Design the blade for a lifting drone's anticlockwise propellers, seen from above. Two blades make a propeller, and it must lift 206 N at 3,500 rpm, with 3,800 rpm as top speed. We need 1,200 a year, all alike.

Take the blade's pivot as datum, 38 mm from the rotor's axis. An aluminium bush sits there: 12 mm across, 12.5 mm long, with a flange 28 mm across and 4.5 mm thick at mid-height. The blade must be fixed to it for good. The hub holds the root between flat washers 12.5 mm apart, and its centre block begins 18.5 mm from the pivot. The blade swings by 90 degrees to either side for stowing.

Tips may reach 600 mm from the rotor's axis. The root must stand twice the blade's own pull at 3,500 rpm. Rain and grit are normal.

At 1,200 a year a mould pays, and it can form the root round the bush in one shot. PPS with 40% glass is stiff and takes up hardly any water.

The blade reaches 502 mm from its pivot, so 540 mm from the axis. Pitch falls from 16 degrees near the root to 4.5 at the tip, because the tip moves faster. The chord is widest, 82 mm, at 120 mm out, and narrows to 19 mm.

With its bush the blade weighs about 0.17 kg, centred 0.23 m from the axis, and pulls 5.2 kN. The eye has a radius of 18 mm, which clears the hub by 0.5 mm. Beside the bush some 220 mm² remain, and about 195 mm² where the slotted neck thins: 27 MPa on average, or 53 at twice the pull. Peaks are higher, so the root needs a spin test.

A solid neck 12.5 mm thick would cool with voids. Five slots from below, 2.9 mm wide, thin it and leave 3.2 mm under the upper face. They run along the pull, so the ribs between them carry it straight.

The model, in FreeCAD:

```python
"""Blade CCW."""

import FreeCAD as App
import Part
from FreeCAD import Vector
from math import radians, sqrt, tan

LEAD_IN = 0.5
EYE_R, EYE_T, EYE_BULGE, NECK_L = 18, 12.5, 1, 20
EYE_BUSH_D, EYE_BUSH_R, EYE_FLANGE = 12, 0.4, (28, 4.5)
BLADE_ROWS = [
    (46, 21, -23, 10, 8),
    (80, 28, -37, 16, 4.8),
    (120, 33, -46, 16, 4.4),
    (170, 33, -44, 13, 4.4),
    (230, 31, -39, 10.5, 4.4),
    (290, 28.5, -34, 8.5, 4.4),
    (350, 25, -29.5, 7, 4.2),
    (410, 20, -25.5, 6, 3.8),
    (460, 12, -22.5, 5, 3),
    (502, -1, -20, 4.5, 2),
]
NOSE_T, TAIL_T, BLADE_CONE = 1.6, 1, 1
CORE_SKIN, CORE_W, CORE_PITCH, CORE_SLOTS, CORE_FROM, CORE_TO = 3.2, 2.9, 6.6, 5, 18, 72  # narrow slots under the neck keep it free of voids


def blade_edges():
    """For the neck's end and each section: x, and the leading and trailing edge as (y, z)."""
    rows = [(NECK_L, EYE_R, -EYE_R, 0)] + [row[:4] for row in BLADE_ROWS]
    return [(x, [(y, y * tan(radians(pitch)) + (x - NECK_L) * tan(radians(BLADE_CONE))) for y in (lead, trail)]) for x, lead, trail, pitch in rows]


def blade_section(x, edges, thick):
    """An aerofoil with a nearly flat underside and blunt edges; with the eye's thickness, the neck."""
    (y0, z0), (y1, z1) = edges
    neck = thick == EYE_T
    nose, tail, bulge = (EYE_T, EYE_T, EYE_BULGE) if neck else (NOSE_T, TAIL_T, 0.35)
    at = lambda f, up: Vector(x, y0 + (y1 - y0) * f, z0 + (z1 - z0) * f + up)
    inset = bulge / (y0 - y1)
    crown = ((inset, 0), (0.06, 0.5), (0.16, 0.85), (0.32, 1), (0.52, 0.88), (0.76, 0.52), (1 - inset, 0))
    skin = lambda side, share: [at(f, side * ((nose + (tail - nose) * f) / 2 + share * rise * (thick - nose))) for f, rise in crown]
    upper, lower = skin(1, 0.8), skin(-1, 0.2)
    along = [f for f, _ in crown]
    faces = []
    for points in (upper, lower):
        curve = Part.BSplineCurve()
        curve.interpolate(Points=points, Parameters=along)
        faces.append(curve.toShape())
    return Part.Wire([
        Part.Arc(lower[0], at(0, 0), upper[0]).toShape(),
        faces[0],
        Part.Arc(upper[-1], at(1, 0), lower[-1]).toShape(),
        faces[1],
    ])


def blade_body():
    thick = [EYE_T] + [row[4] for row in BLADE_ROWS]
    sections = [blade_section(x, edges, t) for (x, edges), t in zip(blade_edges(), thick)]
    flat, high = EYE_R - EYE_BULGE, EYE_T / 2
    lead_low, lead_high = Vector(0, flat, -high), Vector(0, flat, high)
    trail_low, trail_high = Vector(0, -flat, -high), Vector(0, -flat, high)
    lead_rim = Part.Arc(lead_low, Vector(0, EYE_R, 0), lead_high).toShape()
    trail_rim = Part.Arc(trail_high, Vector(0, -EYE_R, 0), trail_low).toShape()

    half = Part.makePolygon([lead_high, Vector(0, 0, high), Vector(0, 0, -high), lead_low])
    eye = Part.Face(Part.Wire(half.Edges + [lead_rim])).revolve(Vector(0, 0, 0), Vector(0, 0, 1), 180)
    outline = Part.Wire([lead_rim, Part.makeLine(lead_high, trail_high), trail_rim, Part.makeLine(trail_low, lead_low)])
    neck = Part.Face(outline).extrude(Vector(NECK_L, 0, 0))
    blade = Part.makeLoft(sections, True, False, False, 8)
    return eye.fuse(neck).removeSplitter().fuse(blade).removeSplitter()


def slot_outline(start, end, y, z, r):
    a, b = Vector(start, y - r, z), Vector(end, y - r, z)
    c, d = Vector(end, y + r, z), Vector(start, y + r, z)
    return Part.Wire([
        Part.makeLine(a, b),
        Part.Arc(b, Vector(end + r, y, z), c).toShape(),
        Part.makeLine(c, d),
        Part.Arc(d, Vector(start - r, y, z), a).toShape(),
    ])


def blade_cores(body):
    """The slots run along the pull, from a circle round the pivot outward."""
    slots = []
    r = CORE_W / 2
    for y in [(k - (CORE_SLOTS - 1) / 2) * CORE_PITCH for k in range(CORE_SLOTS)]:
        start = sqrt(CORE_FROM**2 - y * y)
        bottom = slot_outline(start, CORE_TO, y, -EYE_T, r)
        top = slot_outline(start, CORE_TO, y, EYE_T, r - 2 * EYE_T * tan(radians(1)))
        slots.append(Part.makeLoft([bottom, top], True, True))
    floor = body.translated(Vector(0, 0, -CORE_SKIN))
    return Part.makeCompound([slot.common(floor) for slot in slots])  # their floor follows the upper face


def eye_bush_form():
    """The bush without its bore, about its middle; the flange's rim is knurled."""
    flange_r, flange_t = EYE_FLANGE[0] / 2, EYE_FLANGE[1]
    form = Part.makeCylinder(EYE_BUSH_D / 2, EYE_T, Vector(0, 0, -EYE_T / 2))
    form = form.fuse(Part.makeCylinder(flange_r, flange_t, Vector(0, 0, -flange_t / 2))).removeSplitter()
    corners = [
        e for e in form.Edges
        if isinstance(e.Curve, Part.Circle)
        and abs(e.Curve.Radius - EYE_BUSH_D / 2) < 1e-4
        and abs(abs(e.Curve.Center.z) - flange_t / 2) < 1e-4
    ]
    form = form.makeFillet(EYE_BUSH_R, corners)
    rims = [e for e in form.Edges if isinstance(e.Curve, Part.Circle) and abs(e.Curve.Radius - flange_r) < 1e-4]
    return form.makeChamfer(LEAD_IN, rims)


def make_blade_ccw():
    """Along x from the pivot; it lifts toward +z with its leading edge toward +y."""
    body = blade_body()
    return body.cut(eye_bush_form()).cut(blade_cores(body)).removeSplitter()


result = make_blade_ccw()
Part.show(result)
```
